A robot's cable harness comes up through the middle of its turning column and needs holding at the top, so that the length below takes the twist. Design the piece that holds it.

Take the column's axis as x = 0, y = 0 and the robot's feet as z = 0. You have an upright cast wall at y = −25, facing −y, with M8 threads at x 105, z 445 and x 160, z 505. The harness is gripped at z = 805 by a saddle with a rubber block. The saddle's two M6 screws are 76 mm apart across the harness, and the harness centre lies 23 mm from the face the saddle sits on. It should be on the column's axis within 3 mm.

A spring unit swings past; keep within 35 mm of the wall. Allow for a 100 N pull in any direction. Quantity: 3,000 a year, in a dusty welding cell.

The saddle's 23 mm and the wall at y = −25 settle the layout. A flat plate on the wall, with the saddle on its back face, puts the harness at y = −2. No bend is needed, so the piece is a laser-cut blank.

It is 6 mm S235, which gives the saddle's M6 screws one diameter of thread without nuts. The foot is 95 mm wide and takes both M8 screws. Above it the plate leans across to a 100 × 48 mm head centred on the axis.

A 100 N pull at the saddle bends the plate at the upper M8 with 100 × 300 = 30,000 N mm. On 86 × 6 mm of net section that is 58 MPa. The neck below the head is 33 mm wide and sees about 34 MPa.

With M8 heads on it the plate stands 14 mm off the wall, well inside the 35. Edges are broken on both sides to spare the cables, and the plate is powder coated.

The model, in FreeCAD:

```python
"""Cable mast, drawn lying flat: x is the brief's x, y is the brief's z, and z = 0 is the wall's face, with the thickness toward the brief's -y."""

import math
import FreeCAD as App
import Part
from FreeCAD import Vector

CLEAR = {4: 4.5, 5: 5.5, 6: 6.6, 8: 9, 10: 11, 12: 13.5, 16: 17.5, 20: 22}
BRACKET_T = 6  # plate that is tapped M6
BUNDLE = 46


def saddle_feet(d):
    return [(-d / 2 - 15, 0), (d / 2 + 15, 0)]


def outline(points, r):
    """A polygon of (u, v) with corner radius r."""
    arcs = []
    for k, p in enumerate(points):
        here = Vector(*p)
        a, b = ((Vector(*points[i % len(points)]) - here).normalize() for i in (k - 1, k + 1))
        half = a.getAngle(b) / 2
        middle = (a + b).normalize()
        arcs.append((here + a * (r / math.tan(half)), here + middle * (r / math.sin(half) - r), here + b * (r / math.tan(half))))
    edges = []
    for this, following in zip(arcs, arcs[1:] + arcs[:1]):
        edges.append(Part.Arc(*this).toShape())
        edges.append(Part.LineSegment(this[-1], following[0]).toShape())
    return Part.Face(Part.Wire(edges))


MAST_TAPS = [(105, 445), (160, 505)]
MAST_Z = 805

plate = outline([(85, 425), (180, 425), (180, 725), (50, 755), (50, MAST_Z + 24), (-50, MAST_Z + 24), (-50, MAST_Z - 24), (20, 740), (85, 640)], 6).extrude(Vector(0, 0, BRACKET_T))

holes = [(u, v, CLEAR[8]) for u, v in MAST_TAPS]
taps = [(u, MAST_Z, 6) for u, _ in saddle_feet(BUNDLE)]
result = plate.cut([Part.makeCylinder(d / 2, BRACKET_T + 2, Vector(u, v, -1)) for u, v, d in holes + taps])
Part.show(result)
```
